Carry the magnet of a small brushless motor and hand its torque, 24 mN m at up to 24,000 rpm, to a pinion. With z = 0 at the lower bush's flange face, the two bronze bushes have 1.5 mm bores; the lower reaches down to z = -2.1, the upper runs from 11.8 to 13.9. The ring magnet, 9 x 3 x 11 mm, is centred at z = 5.9. The pinion, tough steel of about 30 HRC with a 1.2 mm bore, fills z = 14.5 to 16.9 and is pushed sideways by 20 N at z = 15.45. A circuit board lies at z = -2.6, and the lower end must be reachable for support when the pinion goes on. Damp air can get in; 6,000 a year are needed.

Journals that run in bronze must be hard, and damp air rules out plain steel. Stainless 420 gives both: turned, hardened to 52 HRC, then ground on journals and magnet seat.

The journals are 1.47 mm, with 0.03 play. Between them the seat is 2.94 mm, which leaves a 0.06 mm bond gap on the diameter in the magnet. It is 11.5 mm long, so its shoulders float 0.15 mm from each flange and take the end thrust.

The nose is knurled to 1.23 mm. Being harder than the pinion, it cuts into the 1.2 mm bore. Torsion there is 16 x 24 / (π x 1.2³) = 71 MPa. The side push bends the nose's root with 20 x 0.95 N mm, about 110 MPa.

The lower end stands 0.2 mm out of its bush, so it can rest on an anvil while the pinion is pressed on.

The model, in FreeCAD:

```python
"""Rotor shaft, with its lower end at z = 0; the lower bush's flange face, the brief's z = 0, is at 2.3 here.
The heights in the constants count from the floor of the motor's case, where that face is at 6.2."""

import FreeCAD as App
import Part
from FreeCAD import Vector

KNURL_RISE = 0.03
MOTOR_PINION_LOW, MOTOR_PINION_HIGH = 20.7, 23.1
STATOR_TOP_Z = 18.4
BOND = 0.06
MAGNET_BORE = 3
BUSH_BORE = 1.5
BUSH_FLANGE_T = 0.4
JOURNAL_PLAY, END_FLOAT, NOSE_D, SHAFT_Z = 0.03, 0.15, 1.2, 3.9
PLATE_Z = 5.8
SHAFT_STEPS = [
    (BUSH_BORE - JOURNAL_PLAY, PLATE_Z + BUSH_FLANGE_T + END_FLOAT),
    (MAGNET_BORE - BOND, STATOR_TOP_Z - BUSH_FLANGE_T - END_FLOAT),
    (BUSH_BORE - JOURNAL_PLAY, MOTOR_PINION_LOW),
    (NOSE_D + KNURL_RISE, MOTOR_PINION_HIGH),
]
SHAFT_BEVEL = 0.15

steps = []
low = SHAFT_Z
for diameter, high in SHAFT_STEPS:
    steps.append(Part.makeCylinder(diameter / 2, high - low, Vector(0, 0, low - SHAFT_Z)))
    low = high
shaft = steps[0].multiFuse(steps[1:]).removeSplitter()

length = MOTOR_PINION_HIGH - SHAFT_Z
ends = [e for e in shaft.Edges if e.CenterOfMass.z < 0.001 or e.CenterOfMass.z > length - 0.001]
shaft = shaft.makeChamfer(SHAFT_BEVEL, ends)

result = shaft
Part.show(result)
```
